A child switches a toy quadcopter on by pressing this part from below. All heights are from the inner face of the bay's floor, which is 0.9 mm thick and has a 4.4 mm hole; straight above, the frame's tray begins at 7.3 mm with a 2.6 mm hole, and beyond it the key of a small switch points down, its tip at 9.3 mm, clicking after 0.2 mm at 4 N. The switch sits on a thin circuit board that gives a little under a hard push. A thumb can press with 20 N, the part must not fall out, and 100,000 a year are wanted.

The push has to travel through two holes to a switch that is weaker than a thumb.

The button is one ABS moulding. A 4 mm face fills the floor's hole with 0.2 mm of play all round, and a 5.4 mm flange inside keeps it from falling out. A 2.2 mm stem goes on through the tray and ends 0.4 mm short of the switch, so that the switch is never held down by tolerances.

The face stands 0.6 mm proud: 0.4 free and 0.2 for the click. The button is then flush with the bay, and a thumb that spans the hole meets the floor.

A fingertip can still push further and bend the circuit board. Crossed ribs round the stem end at 6.3 mm. After the click they are 0.4 mm below the tray; once the board has given that much, the tray takes the rest of the load.

The part in CadQuery (millimetres):

```python
"""Power button."""

import math
import cadquery as cq

DRAFT = 0.6  # degrees, injection mouldings
ABS_WALL = 0.9
BAY_Z = 3  # inner face of the bay's floor; this and the next two heights are over the ground that the craft stands on
TRAY_Z = 10.3  # underside of the board tray
BOARD_Z = 14.8  # underside of the flight board
LEAD_IN = 0.3
BUTTON_D = 4
BUTTON_FLANGE_D = 5.4
BUTTON_STEM_D = 2.2
BUTTON_GAP = 0.4  # free before the switch, and again between its click and the stop ribs
SWITCH_H = 2.5
SWITCH_TRAVEL = 0.2
BUTTON_STROKE = BUTTON_GAP + SWITCH_TRAVEL  # it clicks when it is flush with the bay


def lean(height, angle=DRAFT):
    """What a wall of that height gains by its draft."""
    return height * math.tan(math.radians(angle))


def block(width, length, start, end, angle=DRAFT):
    """A drafted block that has this size at the height start and narrows toward end."""
    return cq.Workplane("XY").workplane(offset=start).rect(width, length).extrude(end - start, taper=angle)


def make_power_button():
    """Origin: the underside of its flange."""
    face, tip = -ABS_WALL - BUTTON_STROKE, BOARD_Z - SWITCH_H - BUTTON_GAP - BAY_Z
    stem = BUTTON_STEM_D / 2
    button = (
        cq.Workplane("XZ")
        .polyline([(0, face), (BUTTON_D / 2 - LEAD_IN, face), (BUTTON_D / 2, face + LEAD_IN), (BUTTON_D / 2, 0),
                   (BUTTON_FLANGE_D / 2, 0), (BUTTON_FLANGE_D / 2, ABS_WALL), (stem + lean(tip), ABS_WALL),
                   (stem, tip - LEAD_IN), (stem - LEAD_IN, tip), (0, tip)])
        .close()
        .revolve(360, (0, 0, 0), (0, 1, 0))
    )
    # Under a hard push the board gives until these crossed ribs meet the tray, which spares the switch.
    rib = block(BUTTON_D + 0.4, ABS_WALL + 0.2, ABS_WALL, TRAY_Z - BAY_Z - BUTTON_STROKE - BUTTON_GAP)
    return button.union(rib).union(rib.rotate((0, 0, 0), (0, 0, 1), 90))


result = make_power_button()
```
